Design a cover for the assembly opening under a robot's base. Motor, belt and plugs go in through it, and afterwards it only has to keep dust, wires of 1 mm and fingers out.

Measure from the middle of the opening:

- The opening is 90 × 170 mm. Round it runs a flat recess of 109 × 189 mm with R13.5 corners, 4 mm deep from the base's sole.
- Six M3 threads, 6 mm deep, lie at x ±49.5 and y −66, 0 and 66.
- The sole is bolted flat onto a steel bench, so nothing may stand out of the recess, screw heads included.

There is no load on the cover. It comes off for service, with the robot unbolted. Numbers: 1,500 a year, indoors.

Nothing leans on this cover, so the recess's depth decides its thickness. A button-head M3 is 1.65 mm high. On 1.52 mm sheet the heads end at 3.17 mm, which keeps them 0.8 mm clear of the bench.

The plate is flat DC01 steel, cut by laser with its six 3.4 mm holes and zinc plated against damp from the bench.

At 108 × 188 mm with R13 corners it drops into the recess with 0.5 mm all round and laps the opening by 9 mm on every side. That leaves 2.8 mm of metal outside the screw holes, enough for screws that only hold a lid.

The model, in build123d:

```python
"""Bottom plate."""

import math
from collections import namedtuple
from build123d import *

THIN_SHEET = 1.52
CLEARANCE = {3: 3.4, 4: 4.5, 5: 5.5, 8: 9}
HATCH = (90, 170)
HATCH_LAP = 9


def polar(r, angle):
    return r * math.cos(math.radians(angle)), r * math.sin(math.radians(angle))


def arcs(circles, inset=0):
    """Start, middle and end of each arc of an outline that runs anticlockwise round circles (u, v, r); hollow arcs have a negative r."""
    normals = [math.degrees(math.atan2(b[1] - a[1], b[0] - a[0]) - math.acos((a[2] - b[2]) / math.dist(a[:2], b[:2])))
               for a, b in zip(circles, circles[1:] + circles[:1])]
    found = []
    for (u, v, r), enter, leave in zip(circles, normals[-1:] + normals, normals):
        sweep = (leave - enter) % 360 if r > 0 else -((enter - leave) % 360)
        found.append([Vector(u, v) + Vector(polar(r - inset, enter + sweep * k / 2)) for k in range(3)])
    return found


def outline(circles, inset=0):
    bends = arcs(circles, inset)
    return Wire([edge for a, b in zip(bends, bends[1:] + bends[:1]) for edge in (Edge.make_three_point_arc(*a), Edge.make_line(a[2], b[0]))])


def corners(*points):
    """The circles that round the corners (u, v, r) of an anticlockwise polygon."""
    circles = []
    for before, (u, v, r), after in zip(points[-1:] + points, points, points[1:] + points[:1]):
        a, b = (Vector(before[:2]) - Vector(u, v)).normalized(), (Vector(after[:2]) - Vector(u, v)).normalized()
        centre = Vector(u, v) + (a + b) * (r / abs(a.cross(b).Z))
        circles.append((centre.X, centre.Y, math.copysign(r, b.cross(a).Z)))
    return circles


def oblong(u0, u1, v0, v1, r):
    return corners((u0, v0, r), (u1, v0, r), (u1, v1, r), (u0, v1, r))


def plate(width, length, r):
    return oblong(-width / 2, width / 2, -length / 2, length / 2, r)


def grown(circles, by):
    return [(u, v, r + by) for u, v, r in circles]


HATCH_SCREWS = [(s * (HATCH[0] + HATCH_LAP) / 2, y) for s in (1, -1) for y in (-66, 0, 66)]
Flat = namedtuple("Flat", "thickness rim windows holes tapped", defaults=((),))  # holes and tapped: (x, y, d)


def sized(places, d):
    return [(x, y, d) for x, y in places]


BOTTOM_PLATE = Flat(THIN_SHEET, grown(plate(*HATCH, 4), HATCH_LAP), [], sized(HATCH_SCREWS, CLEARANCE[3]))
sheet = BOTTOM_PLATE

with BuildPart() as piece:
    with BuildSketch():
        add(Face(outline(sheet.rim), [outline(window) for window in sheet.windows]))
        for x, y, d in [*sheet.holes, *sheet.tapped]:
            with Locations((x, y)):
                Circle(d / 2, mode=Mode.SUBTRACT)
    extrude(amount=sheet.thickness)

result = piece.part
```
